A 21 kg servo motor hangs on its machine by this part, which also holds the front shaft bearing at about 100 °C and keeps splashing water out of the body joint. Rearward from the mounting face, the machine needs a 130 mm j6 spigot standing 3.5 mm forward and four 11 mm holes at 45 degrees on a 165 mm circle; the body tube, with a 123 mm bore that narrows to 120 mm after 11 mm, butts at 13 mm and offers four M6 threads, the upper one 63.5 mm above the axis and 35.5 mm to its right seen from the front, repeated every quarter turn, and a 3 mm dowel standing 4 mm out, 67 mm below the axis; the 62 by 16 mm bearing starts at 10 mm, shaft parts of 40 mm diameter turn in front of it, and the winding's insulation begins at 38 mm. It carries 1,200 N across the bearing, 560 N forward and 68 Nm from tube to machine, no screw head may pass the mounting face, and 3,000 are made a year.

Flange, bearing boss and ribs in one piece suit a gravity die casting in A356, with 1.2 mm of stock on the turned faces. A dish in front and a trough behind leave a 6 mm web, stiffened by three ribs in front and six behind.

The bearing sits against a shoulder at 10 mm, which takes the forward thrust. A 65 mm groove holds a 2 mm circlip behind it, and the groove's rear flank at 28 mm sets the clip against the ring. Hot aluminium grows away from the steel ring, so a groove in the seat takes an O-ring that stops it creeping.

The rear spigot is 122.92 mm, with a 120 mm groove that squeezes a 2 mm O-ring by about a quarter. The four body screws lie in notches 6.5 mm deep, so a 6 mm head stays 0.5 mm below the mounting face. The 52 mm hub bore clears the shaft's parts.

CAD program (build123d, mm):

```python
"""Front shield: z runs rearward from the mounting face, y up, and x to the left seen from the front."""

import functools
import math
from build123d import *

WIDTH = 142
TIE = (-35.5, 63.5)  # the upper of the four body screws
DOWEL = (0, -67)
DOWEL_SLIP = 3.1
DOWEL_SLIP_HOLE = 5
REGISTER_D, REGISTER_PLAY, SHIELD_SPIGOT = 123, 0.08, 10
SEAL_D = 120
SEAL_GROOVE = 2.65
SEAL_LAND = 3.5
LEAD_IN = 0.5
CLEAR = {3: 3.4, 4: 4.5, 6: 6.6}
DRILL_POINT = 140
FLANGE_T, FLANGE_CORNER = 13, 13
BOLT_CIRCLE, BOLT_HOLE = 165, 11
SPIGOT_D, SPIGOT_H, SPIGOT_CHAMFER = 130, 3.5, 1
DISH_MOUTH, DISH_FLOOR_D, DISH_DEPTH = 121.5, 117, 6.5
HUB_D, HUB_FACE, HUB_BORE, HUB_DRAFT = 76, 1, 52, 8
LUG_D, LUG_CIRCLE, LUG_ANGLE = 12.5, 77, 15
RIB_W, RIB_FACE, ROOT_FILLET = 14.5, 2, 1.6
NOTCH_W, NOTCH_DEPTH = 14, 6.5
WEB_BACK, BOSS_D, BOSS_END, RING_BORE, BACK_RIB = 12.5, 77, 33, 111, 6
FRONT_STOCK, FRONT_DRAFT = 1.2, 2
FRONT_BEARING, FRONT_SEAT = (30, 62, 16, 9.5), 10  # 6206
FRONT_SEAT_END = FRONT_SEAT + FRONT_BEARING[2]
BORE_CLIP = (65, 2.15, 2)
CLIP_FLANK = FRONT_SEAT_END + BORE_CLIP[2]  # the groove is placed by its loaded flank, so the clip leaves the bearing no end float
CREEP_GROOVE_W = 2
CREEP_GROOVE_DEPTH = 1.2
FRONT_CREEP = 21


def polar(radius, angle):
    return radius * math.cos(math.radians(angle)), radius * math.sin(math.radians(angle))


def turned(point, angle):
    c, s = polar(1, angle)
    return point[0] * c - point[1] * s, point[0] * s + point[1] * c


def pinwheel(point):
    return [turned(point, 90 * k) for k in range(4)]


BOLTS = pinwheel(polar(BOLT_CIRCLE / 2, 45))


def corner(before, point, after):
    """Start, middle and end of the arc that rounds a corner (x, y, radius)."""
    at = Vector(*point[:2])
    a, b = ((Vector(*p[:2]) - at).normalized() for p in (before, after))
    half, radius = math.radians(a.get_angle(b) / 2), point[2]
    return [at + a * (radius / math.tan(half)), at + (a + b).normalized() * (radius / math.sin(half) - radius), at + b * (radius / math.tan(half))]


def outline(points, plane=Plane.XY):
    """A polygon; a third number rounds that corner."""
    runs = [corner(points[k - 1], p, points[(k + 1) % len(points)]) if len(p) > 2 else [Vector(*p)] for k, p in enumerate(points)]
    edges = []
    for k, run in enumerate(runs):
        if (run[0] - runs[k - 1][-1]).length > 1e-6:
            edges.append(Edge.make_line(runs[k - 1][-1], run[0]))
        if len(run) > 1:
            edges.append(Edge.make_three_point_arc(*run))
    face = Face(Wire(edges))
    return plane * (face if face.normal_at().Z > 0 else -face)


def section(points):
    """Half a section (radius, z) of something round."""
    return outline(points, Plane.XZ)


def band(inner, outer, z0, z1):
    """The section of a plain ring between two diameters."""
    return section([(inner / 2, z0), (outer / 2, z0), (outer / 2, z1), (inner / 2, z1)])


def rounded(width, height, radius):
    with BuildSketch() as sketch:
        RectangleRounded(width, height, radius)
    return sketch.face()


def drafted(face, z0, z1, angle, end_radius=0.0):
    """The face at z0, narrowing toward z1 by the draft angle."""
    with BuildPart() as prism:
        extrude(face, abs(z1 - z0), taper=angle)
        if end_radius:
            fillet(prism.faces().sort_by(Axis.Z)[-1].edges(), end_radius)
    return Pos(0, 0, z0) * (prism.part if z1 > z0 else prism.part.mirror(Plane.XY))


def point_length(diameter, angle=DRILL_POINT):
    return diameter / 2 / math.tan(math.radians(angle / 2))


def blind_hole(diameter, depth, thread=None, thread_depth=0):
    """A drilled hole along +z with its point, tapped if a thread is given."""
    mouth = [(thread / 2, 0), (thread / 2, thread_depth), (diameter / 2, thread_depth)] if thread else [(diameter / 2, 0)]
    with BuildPart() as hole:
        revolve(section([(0, 0), *mouth, (diameter / 2, depth), (0, depth + point_length(diameter))]))
    return hole.part


def facing_front(x, y, z):
    return Location((x, y, z), (180, 0, 0))


def spigot(face, way):
    """Radius and z along a shield's spigot, from its shoulder over the O-ring groove to its end."""
    r, root = (REGISTER_D - REGISTER_PLAY) / 2, SEAL_D / 2
    run = [(r, 0), (r, SEAL_LAND), (root, SEAL_LAND), (root, SEAL_LAND + SEAL_GROOVE), (r, SEAL_LAND + SEAL_GROOVE),
           (r, SHIELD_SPIGOT - LEAD_IN), (r - LEAD_IN, SHIELD_SPIGOT)]
    return [(radius, face + way * z) for radius, z in run]


def creep_groove(bearing, middle):
    """The section of the groove in a bearing's seat, whose O-ring keeps the outer ring from creeping when the aluminium is hot."""
    return band(0, bearing[1] + 2 * CREEP_GROOVE_DEPTH, middle - CREEP_GROOVE_W / 2, middle + CREEP_GROOVE_W / 2)


def dish_rise(width, top):
    """Half the section of what stands in the dish: drafted, and blended into the floor."""
    foot = width / 2
    return [(foot - (DISH_DEPTH - top) * math.tan(math.radians(HUB_DRAFT)), top), (foot, DISH_DEPTH, ROOT_FILLET),
            (foot + 2 * ROOT_FILLET, DISH_DEPTH), (foot + 2 * ROOT_FILLET, DISH_DEPTH + 1)]


@functools.cache
def front_casting():
    face, back, lean = -FRONT_STOCK, FLANGE_T + FRONT_STOCK, math.tan(math.radians(FRONT_DRAFT))
    ring_top, ring_end, boss_end, shoulder = face - SPIGOT_H, back + SHIELD_SPIGOT, BOSS_END + FRONT_STOCK, FRONT_SEAT + FRONT_STOCK
    spigot_r, register_r, boss_r, ring_r = SPIGOT_D / 2 + FRONT_STOCK, REGISTER_D / 2 + FRONT_STOCK, BOSS_D / 2, RING_BORE / 2
    bore_r, seat_r = HUB_BORE / 2 - FRONT_STOCK, FRONT_BEARING[1] / 2 - FRONT_STOCK
    with BuildPart() as casting:
        add(drafted(rounded(WIDTH, WIDTH, FLANGE_CORNER), back, face, FRONT_DRAFT))
        revolve(section([(0, ring_top), (spigot_r - lean * SPIGOT_H, ring_top), (spigot_r, face), (0, face)]))
        # the dish, with its three ribs and the hub
        revolve(section([(0, ring_top), (DISH_MOUTH / 2, ring_top), (DISH_FLOOR_D / 2, DISH_DEPTH, ROOT_FILLET), (0, DISH_DEPTH)]), mode=Mode.SUBTRACT)
        revolve(section([(0, HUB_FACE), *dish_rise(HUB_D, HUB_FACE), (0, DISH_DEPTH + 1)]))
        flank = dish_rise(RIB_W, RIB_FACE)
        for angle in (LUG_ANGLE + 120 * k for k in range(3)):
            across = Plane((*polar(HUB_BORE / 2, angle), 0), x_dir=(*polar(1, angle + 90), 0), z_dir=(*polar(1, angle), 0))
            extrude(outline(flank + [(-p[0], *p[1:]) for p in reversed(flank)], across), (DISH_MOUTH - HUB_BORE) / 2)
        with PolarLocations(LUG_CIRCLE / 2, 3, LUG_ANGLE):
            add(drafted(rounded(LUG_D + 1, LUG_D, LUG_D / 2 - 0.5), RIB_FACE + 1, HUB_FACE, HUB_DRAFT))
        # register ring and bearing boss, with a ribbed trough between them
        revolve(section([(0, back - 1), (register_r + 2 * ROOT_FILLET, back - 1), (register_r + 2 * ROOT_FILLET, back), (register_r, back, ROOT_FILLET),
                         (register_r - lean * SHIELD_SPIGOT, ring_end), (boss_r, ring_end), (boss_r - lean * (boss_end - ring_end), boss_end), (0, boss_end)]))
        slope = lean * (ring_end - WEB_BACK)
        revolve(section([(boss_r, ring_end), (boss_r + slope, WEB_BACK, 3), (ring_r - slope, WEB_BACK, 3), (ring_r, ring_end)]), mode=Mode.SUBTRACT)
        with PolarLocations((boss_r + ring_r) / 2, 6, LUG_ANGLE):
            add(drafted(rounded(ring_r - boss_r + 6, BACK_RIB, 1), WEB_BACK, ring_end - 4, FRONT_DRAFT))
        revolve(section([(0, HUB_FACE), (bore_r, HUB_FACE), (bore_r - lean * (shoulder - HUB_FACE), shoulder),
                         (seat_r - lean * (boss_end - shoulder), shoulder, ROOT_FILLET), (seat_r, boss_end), (0, boss_end)]), mode=Mode.SUBTRACT)
    return casting.part


def screw_notch():
    """The U round the upper screw, open to the edge."""
    with BuildSketch() as sketch:
        with Locations((TIE[0], TIE[1] + NOTCH_W / 2)):
            SlotCenterToCenter(NOTCH_W, NOTCH_W, rotation=90)
    return sketch.face()


far, spigot_r, seat_r, bore_r = WIDTH, SPIGOT_D / 2, FRONT_BEARING[1] / 2, HUB_BORE / 2
groove_r, groove_start, boss_end = BORE_CLIP[0] / 2, CLIP_FLANK - BORE_CLIP[1], BOSS_END + FRONT_STOCK
with BuildPart() as shield:
    add(front_casting())
    # flange face and spigot
    revolve(section([(0, -FLANGE_T), (far, -FLANGE_T), (far, 0), (spigot_r, 0), (spigot_r, SPIGOT_CHAMFER - SPIGOT_H),
                     (spigot_r - SPIGOT_CHAMFER, -SPIGOT_H), (0, -SPIGOT_H)]), mode=Mode.SUBTRACT)
    # back face and register with its O-ring groove
    inner = RING_BORE / 2 - 2
    revolve(section([(far, FLANGE_T), *spigot(FLANGE_T, 1), (inner, FLANGE_T + SHIELD_SPIGOT), (inner, boss_end), (far, boss_end)]), mode=Mode.SUBTRACT)
    # hub bore, bearing seat and circlip groove
    revolve(section([(0, 0), (bore_r, 0), (bore_r, FRONT_SEAT), (seat_r, FRONT_SEAT), (seat_r, groove_start), (groove_r, groove_start),
                     (groove_r, CLIP_FLANK), (seat_r, CLIP_FLANK), (seat_r, BOSS_END - LEAD_IN), (seat_r + LEAD_IN, BOSS_END),
                     (BOSS_D / 2 + 1, BOSS_END), (BOSS_D / 2 + 1, boss_end), (0, boss_end)]), mode=Mode.SUBTRACT)
    revolve(creep_groove(FRONT_BEARING, FRONT_CREEP), mode=Mode.SUBTRACT)
    for k in range(4):
        extrude(screw_notch().rotate(Axis.Z, 90 * k), NOTCH_DEPTH, mode=Mode.SUBTRACT)
    with Locations(*[facing_front(x, y, 0) for x, y in BOLTS]):
        CounterSinkHole(BOLT_HOLE / 2, BOLT_HOLE / 2 + LEAD_IN, counter_sink_angle=90)
    with Locations(*pinwheel(TIE)):
        Hole(CLEAR[6] / 2)
    with Locations(facing_front(*DOWEL, FLANGE_T)):
        add(blind_hole(DOWEL_SLIP, DOWEL_SLIP_HOLE), mode=Mode.SUBTRACT)

result = shield.part
```
